This shaft turns a pair of toy legs together. Measure from its middle.

Each leg's plastic hub has a socket from 23.5 to 38.5 mm out: a 6 mm hexagon with one flat 0.6 mm deeper. An angle sensor with the same hole sits at 19 to 22 mm on one side. The deeper flats face the same way at both ends, so that nothing can be fitted at a wrong angle.

Between them a clutch dog and a bush, both with plain 6.1 mm hexagon bores, end at 17 mm on either side. A spring pushes them apart with 41 N, rising to 46 N as the clutch slips, and the shaft must hold them. Everything is slid on from the ends.

The clutch limits torque to 0.65 N m in either direction, and one leg may take all of it. Dry indoor use, lightly greased. 200,000 a year.

The sockets ask for a 6 mm hexagon, so I start from drawn hexagon bar in free-cutting steel. It is sawn and faced to 77 mm, and only grooves, flats and chamfers are then cut.

Two grooves, 5.95 mm across and 0.75 mm wide, take DIN 6799 clips just outside the 17 mm faces. They barely touch the flats and cut only the six corners. Those leave about 3.4 mm² of shoulder. With a third lost at the clip's mouth, 46 N makes about 20 MPa, which is light for steel.

From 18.5 mm outward one flat is milled 0.6 mm deeper at each end, on the same side. It starts short of the sensor and leaves the full hexagon under dog and bush. The weakest section holds a 5.4 mm circle: 16 × 650/(π × 5.4³) = 21 MPa in torsion.

Chamfers of 45° lead the ends into the sockets.

CAD program (CadQuery, mm):

```python
"""Cross shaft."""

import math
import cadquery as cq

SHAFT_AF = 6
SHAFT_L = 77
CLIP_Y = 17
MASTER_FLAT, MASTER_Y = 0.6, 18.5  # one flat lies deeper at each end, so that the sensor and the hubs fit one way only
GROOVE_D, GROOVE_W = 5.95, 0.75  # for DIN 6799 clips of size 6; they take little more than the hexagon's corners


def make_cross_shaft():
    r = SHAFT_AF / 2
    shaft = (
        cq.Workplane("XY", origin=(0, 0, -SHAFT_L / 2))
        .polygon(6, SHAFT_AF / math.cos(math.radians(30)))
        .extrude(SHAFT_L)
    )
    for way in (-1, 1):
        # lead-in chamfers and the clips' grooves
        lead_in = (
            cq.Workplane("XZ")
            .polyline([(r - 0.3, way * SHAFT_L / 2), (r + 0.7, way * SHAFT_L / 2), (r + 0.7, way * (SHAFT_L / 2 - 1))])
            .close()
            .revolve(360, (0, 0, 0), (0, 1, 0))
        )
        groove = (
            cq.Workplane("XZ")
            .moveTo(GROOVE_D / 2 + 1, way * (CLIP_Y + 0.35))
            .rect(2, GROOVE_W)
            .revolve(360, (0, 0, 0), (0, 1, 0))
        )
        flat = (
            cq.Workplane("XY")
            .box(2 * SHAFT_AF, 2, SHAFT_L / 2)
            .translate((0, r + 1 - MASTER_FLAT, way * (MASTER_Y + SHAFT_L / 4)))
        )
        shaft = shaft.cut(lead_in).cut(groove).cut(flat)
    return shaft


result = make_cross_shaft()
```
